A valve drive needs a hollow upright shaft that passes 200 N·m to the stem nut while the 36 mm stem rises through it. Heights are from the worm's axis.

- Nut: two dogs, 20 mm wide and 50 mm across, from −66 to −56.
- Lower ball bearing: 50 mm bore, −49 to −33, fitted from below; a 50 mm lip seal runs at −52.
- Position counter: an 18-tooth, module 1 gear at −22, its axis 44 mm off, moving one tooth per turn.
- Worm wheel: runs free, 52 mm bore, −11 to 10.1, held down by a snap ring 1.5 mm thick.
- Clutch: 48 involute splines, module 1, smallest bore 45.8 mm. Its splined part sits at 17.5 to 38 and lifts 12 mm.
- Clutch spring: its loose seat, 45.1 mm bore, bears at 74.
- Upper bearing: 45 mm bore, 78 to 85; an O-ring for 45 mm rubs at 94.

The wheel and everything above it go on from above. It runs in oil; 300 a year.

The shaft must carry torque round a moving stem and let its parts slide on from above. It is turned from 42CrMo4, splined by hobbing, then nitrided against wear from clutch, counter and seals. The bearing seats are ground.

The 38 mm bore clears the stem by 1 mm a side. Diameters step down upward: a 64 mm collar under the wheel, a 51.92 mm journal, 50 mm splines and a 45 mm bearing seat. That seat is smaller than the clutch's bore, so the clutch passes over it.

A 45 mm relief from 14 to 25 mm gives the hob its run-out. It is the thinnest tube under torque: 16 × 200,000 × 45 / (π × (45⁴ − 38⁴)) = 23 MPa in torsion. With the clutch down, 13 mm of spline still engage.

The counter is driven by a single-start worm cut into the shaft. Its pitch diameter follows from the centres: 2 × 44 − 18 = 70 mm. A 20.3 mm slot across the foot takes the nut's dogs.

The model, in CadQuery:

```python
"""Output shaft."""

import cadquery as cq
from math import acos, cos, degrees, pi, radians, sin, tan

DOG_W = 20
DOG_PLAY = 0.3
NUT_DOG_H = 10
WHEEL_W = 22
SHAFT_D = 52
SHAFT_BORE = 38
SHAFT_FOOT = -65
SHAFT_TOP = 102
LOW_BEARING_Z = -49
SPLINES = 48
SPLINE_Z = 25
SNAP_Z = 10.3
SNAP_ROOT = 50.8
SNAP_T = 1.5
CLUTCH_Z = 17.5
CLUTCH_H = 20.5
SPRING_L = 36
COUNTER_Z = -22
COUNTER_WORM_D = 70
SPRING_Z = CLUTCH_Z + CLUTCH_H
PRESS = 0.015


def polar(r, angle):
    return r * cos(radians(angle)), r * sin(radians(angle))


def turned(outside, inside):
    """A solid about z. Both profiles rise, as (diameter, height)."""
    outline = [(d / 2, z) for d, z in outside + inside[::-1]]
    return cq.Workplane("XZ").polyline(outline).close().revolve(360, (0, 0, 0), (0, 1, 0))


def plain(d, start, end):
    return [(d, start), (d, end)]


def ring(d, hole, h):
    return cq.Workplane("XY").circle(d / 2).circle(hole / 2).extrude(h)


def groove(face_d, root_d, z, width):
    return ring(face_d, root_d, width).translate((0, 0, z - width / 2))


def dog_slot(z, h):
    return cq.Workplane("XY").box(120, DOG_W + DOG_PLAY, h, centered=(True, True, False)).translate((0, 0, z))


def teeth(module, count, h):
    """An involute gear's teeth, 20 degrees, backlash a tenth of the module, with a tooth on +x."""
    r = module * count / 2
    base, root, tip = r * cos(radians(20)), r - 1.25 * module, r + module
    involute = lambda at: tan(acos(min(base / at, 1))) - acos(min(base / at, 1))
    half = lambda at: degrees(pi / 2 / count - 0.05 * module / r + involute(r) - involute(at))
    low = max(base, root - 0.1)
    flank = [polar(at, half(at)) for at in (low + (tip - low) * (k / 4) ** 1.5 for k in range(5))]
    other = [(x, -y) for x, y in flank[::-1]]
    tooth = (
        cq.Workplane("XY")
        .moveTo(root - 1, 0)
        .lineTo(*polar(root - 0.3, half(low)))
        .lineTo(*flank[0])
        .spline(flank[1:], includeCurrent=True)
        .threePointArc((tip, 0), other[0])
        .spline(other[1:], includeCurrent=True)
        .lineTo(*polar(root - 0.3, -half(low)))
        .close()
        .extrude(h)
        .val()
    )
    return cq.Workplane("XY").polarArray(0, 0, 360, count).eachpoint(lambda loc: tooth.moved(loc))


def worm_groove(d, module):
    """Outside, root, root width and included angle of a worm's groove."""
    return d + 2 * module, d - 2.5 * module, round(module * (pi / 2 - 2.5 * tan(radians(20))), 2), 40


def helix(outside, root, width, angle, lead, turns):
    """The given turns of a groove that crosses +x at z = 0."""
    mouth = width / 2 + abs(outside + 0.6 - root) / 2 * tan(radians(angle / 2))
    path = cq.Workplane(obj=cq.Wire.makeHelix(lead, lead, root / 2))
    turn = (
        cq.Workplane("XZ")
        .polyline([(root / 2, -width / 2), (outside / 2 + 0.3, -mouth), (outside / 2 + 0.3, mouth), (root / 2, width / 2)])
        .close()
        .sweep(path, isFrenet=True)
    )
    return [turn.translate((0, 0, k * lead)) for k in turns]


COUNTER_GROOVE = worm_groove(COUNTER_WORM_D, 1)
COLLAR_TOP, JOURNAL_TOP = -WHEEL_W / 2, SNAP_Z + SNAP_T + 2.2
OUTPUT_SHAFT = ([(47, SHAFT_FOOT), *plain(49, SHAFT_FOOT + 1, SHAFT_FOOT + NUT_DOG_H), *plain(50 + PRESS, SHAFT_FOOT + NUT_DOG_H + 1.5, LOW_BEARING_Z + 16), *plain(58, LOW_BEARING_Z + 16, LOW_BEARING_Z + 18),
                 *plain(COUNTER_GROOVE[0], LOW_BEARING_Z + 18, COLLAR_TOP - 2), *plain(64, COLLAR_TOP - 2, COLLAR_TOP), *plain(SHAFT_D - 0.08, COLLAR_TOP, JOURNAL_TOP - 0.5),
                 *plain(SPLINES + 2, JOURNAL_TOP, SPRING_Z + SPRING_L), *plain(45 + PRESS, SPRING_Z + SPRING_L, SHAFT_TOP - 2), (43.5, SHAFT_TOP)], plain(SHAFT_BORE, SHAFT_FOOT, SHAFT_TOP))
SHAFT_GROOVES = [(SHAFT_D, SNAP_ROOT, SNAP_Z + SNAP_T / 2, SNAP_T + 0.1), (SHAFT_D, SPLINES - 3, (JOURNAL_TOP + SPLINE_Z) / 2, SPLINE_Z - JOURNAL_TOP)]

shaft = turned(*OUTPUT_SHAFT)
for cut in SHAFT_GROOVES:
    shaft = shaft.cut(groove(*cut))
shaft = shaft.cut(dog_slot(SHAFT_FOOT, NUT_DOG_H))
for turn in helix(*COUNTER_GROOVE, pi, range(-4, 4)):
    shaft = shaft.cut(turn.translate((0, 0, COUNTER_Z)))

spline_l = SPRING_Z + SPRING_L - SPLINE_Z
spline_gaps = ring(SHAFT_D, SPLINES - 2.5, spline_l).cut(teeth(1, SPLINES, spline_l))
shaft = shaft.cut(spline_gaps.translate((0, 0, SPLINE_Z)))

result = shaft
```
